A hand lever draws back the sprung side rollers of a track trolley and then stands upright, latched. Design the bracket that holds it. Datum: the lever's pivot on the bracket's front face; x along the lever's swing, z up.

- It stands on a tube 25 mm wide in x, whose top is at z −47. Two M6 screws come up through the tube, 8 and 22 mm behind the front face.
- Pivot: shoulder screw with an M6 thread 11 mm long. The lever lies in front, on a 1.6 mm washer, and floats 0.6 mm under the screw's head.
- Stop for the upright lever: an M6 screw at x 29.8, z 25.0.
- Latch: an index plunger M10x1 at z 15, screwed in from behind. Its thread is 17 mm long, its pin reaches 5 mm further, and it must enter the lever by at least 4 mm.
- A hand pulls with 150 N, 86 mm above the pivot.
- Outdoors; 12 a year.

The latch fixes the thickness. Its pin reaches 17 + 5 = 22 mm from the rear face; less the 1.6 mm washer, the 0.6 mm of float by which the latch's spring pushes the lever out, and 4.1 mm into the lever, that leaves a plate of 15.7 mm. At 16 mm the pin would enter by only 3.8 mm, 0.2 mm too little. The plunger's thread stands 1.3 mm out of the plate's front, and stays 0.3 mm clear of the lever. The same 15.7 mm gives the pivot's and the stop's M6 threads full length.

Two screws in line under a 15.7 mm plate wouldn't both fit, so the foot grows to 32 mm deep and 18 mm high. Its M6 threads are blind, 11 mm deep. The upper corner reaches out to x 37.8 to carry the stop, and is sloped underneath.

Pulled at 86 mm, the plate bends just above its foot with 150 x 115 = 17 N m, about 10.5 MPa on a 25 x 15.7 mm section. At the foot, 20 N m over half its 25 mm width loads each screw with some 800 N, easy for M6.

I mill it from 6061 plate in one piece; a welded bracket could pull the latch out of line with the lever.

The model, in OpenSCAD:

```openscad
// Lever lug. About the lever's pivot; its foot is screwed onto the 25 mm tube.

$fn = 96;
eps = 0.01;

M6_PITCH = 1;
M6_HEAD = 10;  // ISO 4762
SHOULDER_THREAD = 6;  // ISO 7379, 8 mm shoulder
PLUNGER_M = 10;
TUBE_W = 25;
DEEP = 40;
CHORD_Z = 75;
DECK_Z = CHORD_Z + DEEP / 2;
TOGGLE_Z = 142;
LUG_T = 15.7;  // the latch's pin enters the lever by 4.1 when its spring has pushed the lever out
LUG_FOOT = [32, 18];
LUG_SCREWS_Y = [8, 22];
LUG_R = 7;
LEVER_KINK = 71;
LEVER_HUB_R = 22;
PAST_CENTRE = 25;  // there the springs keep the lever upright on its stop screw with 2 N m
COCKED = 180 - PAST_CENTRE;
// along and beside the upright handle
STOP_REACH = 28;
STOP_ASIDE = LEVER_HUB_R + M6_HEAD / 2;
LEVER_STOP = [
    STOP_REACH * cos(COCKED - LEVER_KINK) + STOP_ASIDE * sin(COCKED - LEVER_KINK),
    STOP_REACH * sin(COCKED - LEVER_KINK) - STOP_ASIDE * cos(COCKED - LEVER_KINK)
];
LATCH_R = 15;

foot = DECK_Z - TOGGLE_Z;
w = TUBE_W / 2;
wide = LUG_FOOT[0];
high = LUG_FOOT[1];
x = LEVER_STOP[0] + 8;
z = LEVER_STOP[1] + 8;

// A hole through the lug's plate, at x and z.
module drill(point, d) {
    translate([point[0], -eps, point[1]])
        rotate([-90, 0, 0])
            cylinder(d = d, h = LUG_T + 2 * eps);
}

// A blind thread that goes up from the origin, with its core hole.
module tap_blind(m, pitch, depth) {
    translate([0, 0, -eps]) {
        cylinder(d = m, h = depth + eps);
        cylinder(d = m - pitch, h = depth + 3 * pitch + eps);
    }
}

// All corners are rounded but the two at the foot.
module outline() {
    difference() {
        offset(r = LUG_R) offset(delta = -LUG_R)
            offset(r = -LUG_R) offset(delta = LUG_R)
                polygon([
                    [-w, foot - 2 * LUG_R], [w, foot - 2 * LUG_R], [w, w / 2],
                    [x, z - w], [x, z], [-w, z]
                ]);
        translate([-w - 1, foot - 3 * LUG_R])
            square([2 * w + 2, 3 * LUG_R]);
    }
}

difference() {
    translate([0, wide, 0])
        rotate([90, 0, 0])
            linear_extrude(wide)
                outline();

    // room behind the plate, above the foot
    translate([-w - 1, LUG_T, foot + high])
        cube([x + w + 2, wide - LUG_T + 1, z - foot - high + 1]);

    drill([0, 0], SHOULDER_THREAD);
    drill(LEVER_STOP, 6);
    drill([0, LATCH_R], PLUNGER_M);

    for (y = LUG_SCREWS_Y)
        translate([0, y, foot])
            tap_blind(6, M6_PITCH, 11);
}
```
